Design the adapter between a drone's pusher motor and the plastic wall at the pod's tail. The motor is 41.5 mm across and has four M3 threads, 6 mm deep, on a 25 mm circle, and its shaft stands 2 mm out of the base with a 7.3 mm clip on it; the wall is flat and offers four M2.5 threads 23.3 mm from the same axis, at 45°, with cooling holes above and to both sides that should stay open. The motor's three leads pass through the middle of a 23 x 10 mm slot in the wall, 18 mm below the axis. Thrust is about 30 N toward the wall and torque peaks at 0.9 N·m, in a stream of air with some rain, and the yearly need is 150.

The motor's screws have to go in from the wall's side, and the wall's screws from the motor's side. So the adapter goes on the motor first, and the pair is then screwed to the wall.

A flat cross does this: two arms, 6 mm wide, reach the outer screws, and the gaps between them leave the air holes open and let the leads through. I laser-cut it from 3 mm 6061-T6, then drill and countersink the motor's holes and anodise it. The countersinks are 1.7 mm deep, so the heads lie flush with the wall and 1.3 mm of metal remains under them.

Pads of 5.5 mm radius surround the M3 holes, and a 10 mm hole in the middle clears the clip. Thrust only presses the cross on the wall. The torque puts about 10 N on each outer screw (0.9 N·m / 23.3 mm / 4).

CAD program (build123d, mm):

```python
"""Cross mount."""

from build123d import *

M3_CLEAR, M3_SINK = 3.4, 6.72          # ISO 10642
MOTOR_PCD = 25
CROSS_R = 23.3
CROSS_THICK = 3

with BuildPart() as cross:
    with BuildSketch():
        Circle(11)
        with PolarLocations(0, 2, 45, 180):
            SlotCenterToCenter(2 * CROSS_R, 6)
        with PolarLocations(MOTOR_PCD / 2, 4, 45):
            Circle(5.5)
        Circle(5, mode=Mode.SUBTRACT)
        with PolarLocations(CROSS_R, 4, 45):
            Circle(2.7 / 2, mode=Mode.SUBTRACT)
    extrude(amount=CROSS_THICK)
    with Locations(Plane.XY.reverse()), PolarLocations(MOTOR_PCD / 2, 4, 45):
        CounterSinkHole(M3_CLEAR / 2, M3_SINK / 2, counter_sink_angle=90)

result = cross.part
```
